- The tube that carries the soft scrubbing mat of a pool robot's brush; the robot has two.
- Datum: the tube's axis and its middle. Its ends must be 67.25 mm to each side.
- A disc plugs into each end: 45.7 mm across, 12 mm long, with two opposite lugs, 4 mm wide and 5 mm long, that reach out to a radius of 24.7 mm.
- The mat has a 49 mm bore when relaxed and must sit stretched by 2%. It is open along one seam, whose two edges are hooks, 100.5 mm long, centred. Together they are 6 mm wide at the neck, and their shoulders sit at a radius of 21.7 mm.
- The owner changes the mat with the tube in place.
- Torque: 1.1 N m when the brush jams, at 170 rpm otherwise.
- Runs flooded. 60,000 a year.

A 2% stretch on a 49 mm bore asks for a 50 mm tube. It should have the same diameter all along, or the mat would creep toward the thin end. So the mould parts along the axis and the outside needs no draft. A slide from each end forms the bore, which narrows from 45.6 mm at the mouths toward the middle; the wall grows from 2.2 to 3 mm. Its inside stays just outside the hooks' shoulders, so they can catch behind it.

The slot for the hooks is 6 mm wide and 102.5 mm long. It stops 16 mm short of each end, so behind the lugs' notches a closed ring is left, which the plugs can't spread.

Notches of 4.2 x 5.2 mm at both ends take the lugs. A jam puts 1.1 N m / (2 x 24 mm) = 23 N on each, about 2.4 MPa on the wall's edge. ABS is ample for that and moulds true to size.

CAD program (build123d, mm):

```python
"""Brush core. z runs along the tube's axis; the tube's middle lies at z = 74.75, not at the origin."""

from math import radians, tan
from build123d import *

DRAFT = 0.7
LEAD_IN = 0.5
CORE_R = 25
CORE_IN = 7.5
CORE_OUT = 142


class Peg(BasePartObject):
    """A drafted round that is d across at start and narrows toward end, along z."""

    def __init__(self, d, start, end, draft=DRAFT, mode=Mode.ADD):
        height, base = abs(end - start), Plane((0, 0, start), (1, 0, 0), (0, 0, end - start))
        tip = d / 2 - height * tan(radians(draft))
        super().__init__(Solid.make_cone(d / 2, tip, height, base) if draft else Solid.make_cylinder(d / 2, height, base), mode=mode)


class Rib(BasePartObject):
    """A drafted block, length along x and width along y at start, that narrows toward end."""

    def __init__(self, length, width, start, end, draft=DRAFT, mode=Mode.ADD):
        height = abs(end - start)
        less, way = height * tan(radians(draft)), (end - start) / height
        base = Plane((-length / 2, way * width / 2, start), (1, 0, 0), (0, -way, 0))
        super().__init__(Solid.make_wedge(length, height, width, less, less, length - less, width - less, base), mode=mode)


class Bore(BasePartObject):
    """A cored hole that is d across at its mouth, with a lead-in there."""

    def __init__(self, d, mouth, end, draft=0, mode=Mode.SUBTRACT):
        depth, lead = abs(end - mouth), min(LEAD_IN, d / 7)
        with BuildPart() as hole:
            with BuildSketch(Plane.XZ):
                Polygon((0, 0), (d / 2 + lead, 0), (d / 2, lead), (d / 2 - depth * tan(radians(draft)), depth), (0, depth), align=None)
            revolve(axis=Axis.Z)
        super().__init__(hole.part.moved(Plane((0, 0, mouth), (1, 0, 0), (0, 0, end - mouth)).location), mode=mode)


CORE_BORE = 45.6
PLUG_L = 12
SLOT_W = 6
SLOT_IN = CORE_IN + PLUG_L + 4
SLOT_OUT = CORE_OUT - PLUG_L - 4


def core_slot():
    """Takes the mat's hooks."""
    with BuildPart() as slot:
        with Locations(Plane((0, 0, (SLOT_IN + SLOT_OUT) / 2), (1, 0, 0), (0, 1, 0))):
            Rib(SLOT_W, SLOT_OUT - SLOT_IN, CORE_BORE / 2 - 2, CORE_R + 1, draft=-1)
    return slot.part


middle = (CORE_IN + CORE_OUT) / 2
with BuildPart() as core:
    Peg(2 * CORE_R, CORE_IN, CORE_OUT, draft=0)
    for end, way in ((CORE_IN, 1), (CORE_OUT, -1)):
        Bore(CORE_BORE, end, middle, DRAFT)
        Rib(4.2, 3 * CORE_R, end, end + way * 5.2, mode=Mode.SUBTRACT)
    add(core_slot(), mode=Mode.SUBTRACT)

result = core.part
```
